Once a hand tool has joined two layers of steel strap, this blade must part the upper one, up to 19 x 0.75 mm, without marking the lower one, which is also up to 0.75 mm thick. It rides on a die holder that moves down by 5.93 mm and can press with at most 26 kN. Strap is 0.5 to 0.75 mm thick, and an eccentric sets the whole stroke up to 0.42 mm lower or 0.28 mm higher than this; the holder, 25.9 mm wide about the centreline, gives the blade a vertical face and a level stop, 20 mm above the strap bed when open, and an end wall leaves 5 mm for its thickness. The strap path reaches 9.65 mm either side of the centreline, a removable plate closes the space 18 mm in front of the centreline, and a wall stands 13 mm behind it; users change the blade from the front with ordinary hand tools, and 2,000 a year are needed.

The depth of the edge decides whether the lower strap survives. The blade is 13.3 mm high, so at the end of the stroke its edge is 20 - 5.93 - 13.3 = 0.77 mm above the bed, just over a 0.75 mm layer. That holds only at the drawn setting of the eccentric. Set fully down, the edge stops at 0.77 - 0.42 = 0.35 mm and cuts 0.40 mm into a 0.75 mm lower strap, which carries the load. With two layers of 0.5 mm the drawn setting leaves 0.77 - 0.5 = 0.27 mm of the upper one uncut; a stroke set 0.25 mm lower brings the edge to 0.52 mm. So the depth must be set for each strap thickness, and tried on slack strap first.

It is milled from high-speed steel M2, hardened to 61 HRC and ground to a symmetrical 60 degree edge. At 4.76 mm thick it fits the 5 mm space. The square top bears on the holder's stop with at most 26,000 / (23.15 x 4.76) = 236 MPa.

The length of 28 mm covers the strap path and passes its rear edge by 0.55 mm. In front it runs on almost to the removable plate, which then shuts it in. A groove 3.2 mm wide and 1.5 mm deep runs in the holder-side face from the rear end to the centreline. It hangs on a 3 mm pin there, so with the plate off the blade slides out forward and no screw holds it.

The model, in build123d:

```python
"""Cutter, laid on its holder-side face: x runs to the rear with the centreline at x = 21, y rises from the edge, z is the thickness."""

from math import asin, atan2, cos, degrees, dist, radians, sin, tan
from build123d import *

MID = 21
WALL_Y = 34
CUTTER_T = 4.76
CUTTER_Y = (3.2, 31.2)
CUTTER_Z = 20.7
CUTTER_TOP = 34
CUTTER_ANGLE = 60
CUTTER_PIN_Z = 29.5
CUTTER_GROOVE = (3.2, 1.5)


def turned(point, angle, origin=(0, 0)):
    """A point given about origin, turned anticlockwise."""
    c, s = cos(radians(angle)), sin(radians(angle))
    return origin[0] + point[0] * c - point[1] * s, origin[1] + point[0] * s + point[1] * c


CUT = Mode.SUBTRACT


def outline(corners):
    """A face through corners (u, v) or (u, v, fillet radius)."""
    face = Face(Wire.make_polygon([c[:2] for c in corners]))
    for u, v, radius in (c for c in corners if len(c) == 3):
        face = face.fillet_2d(radius, [face.vertices().sort_by_distance((u, v, 0))[0]])
    return face


def belt(circles):
    """A face of arcs and their tangents, anticlockwise round circles (u, v, radius); a negative radius is hollow."""
    lines = []
    for (*a, ra), (*b, rb) in zip(circles, circles[1:] + circles[:1]):
        way = degrees(atan2(b[1] - a[1], b[0] - a[0]) + asin((ra - rb) / dist(a, b)))
        lines.append(Edge.make_line(turned((0, -ra), way, a), turned((0, -rb), way, b)))
    arcs = [Edge.make_tangent_arc(lines[k - 1] @ 1, lines[k - 1] % 1, lines[k] @ 0) for k, c in enumerate(circles) if c[2]]
    return Face(Wire(lines + arcs))


def slot(a, b, width):
    return belt([(*a, width / 2), (*b, width / 2)])


def extrude_x(face, x0, x1, mode=Mode.ADD):
    """Extrudes an end view (y, z)."""
    extrude(Plane.YZ.offset(x0) * face, x1 - x0, dir=(1, 0, 0), mode=mode)


def extrude_z(face, z0, z1, mode=Mode.ADD):
    """Extrudes a plan (x, y)."""
    extrude(Plane.XY.offset(z0) * face, z1 - z0, dir=(0, 0, 1), mode=mode)


CUTTER_BEVEL = CUTTER_T / 2 / tan(radians(CUTTER_ANGLE / 2))


def cutter_groove():
    """It hangs on the holder's pin, and slides out forward when the guide plate is off."""
    return slot((MID, CUTTER_PIN_Z - CUTTER_Z), (WALL_Y, CUTTER_PIN_Z - CUTTER_Z), CUTTER_GROOVE[0])


high = CUTTER_TOP - CUTTER_Z
with BuildPart() as cutter:  # a chisel; it meets the upper layer after the dies have sheared both
    extrude_x(outline([(0, CUTTER_T / 2), (CUTTER_BEVEL, 0), (high, 0), (high, CUTTER_T), (CUTTER_BEVEL, CUTTER_T)]), *CUTTER_Y)
    extrude_z(cutter_groove(), 0, CUTTER_GROOVE[1], CUT)

result = cutter.part
```
